- A tractor box hangs on a mast of two upright bars, each 8 × 45 mm with the 45 running fore and aft. This part, one on each side, helps the mast against the top link's pull.
- Datum: x outward from the mast bar's outer face, z up from the cross plate that the mast passes through.
- Foot: on the cross plate, which ends at x = 154 against an upright pocket plate, also 45 wide and in line with the mast bar.
- The top-link pin crosses the mast at z = 362. Its washer and securing ring need the mast's side free above z = 320.
- Load: 3.4 kN fore and aft at the pin, shared by both sides; double over bumps.
- Outdoors, wet.
- Quantity: 2,000 a year.

Alone, the two mast bars would see 3,400 N × 362 mm / 5,400 mm³ = 228 MPa at the cross plate, before any bump. Two braces of 10 × 45 mm S355 flat, set with their 45 mm fore and aft, add 6,750 mm³ and bring the plain section near 100 MPa.

Each is sawn from bar, 327 mm along its outer face. It leans 28 degrees from upright, from the plate's outer end to between 268 and 288 mm up the mast. That stays below the pin's fittings and leaves only 74 mm of bare mast under the pin.

The foot is mitred at 28 degrees to sit flat. The top would need 62 degrees, but the saw stops at 60. The 0.7 mm gap this leaves at the outer edge is closed by the weld.

The model, in CadQuery:

```python
"""Brace, drawn upright. Its outer face lies on x = 0, from its foot at z = 0.

In place, the foot's outer edge is at the brief's x = 154, and the brace leans 28 degrees toward the mast.
POCKET_X and MAST_X are measured from the middle between the two mast bars.
"""

from math import radians, sin, tan
import cadquery as cq

HEAVY = 8
THICK = 10
BAR_W = 45  # mast bars, pocket plates and braces
POCKET_X = 188
MAST_IN = 52
MAST_X = MAST_IN / 2 + HEAVY
BRACE_ANGLE = 28
BRACE_L = (POCKET_X - MAST_X) / sin(radians(BRACE_ANGLE)) - THICK / tan(radians(BRACE_ANGLE))  # to the top of its inner face
BRACE_MITRE = 60  # as steep as a saw cuts

brace = (
    cq.Workplane("XZ")
    .polyline([
        (0, 0),
        (0, BRACE_L + THICK * tan(radians(BRACE_MITRE))),
        (-THICK, BRACE_L),
        (-THICK, THICK * tan(radians(BRACE_ANGLE))),
    ])
    .close()
    .extrude(BAR_W / 2, both=True)
)

result = brace
```
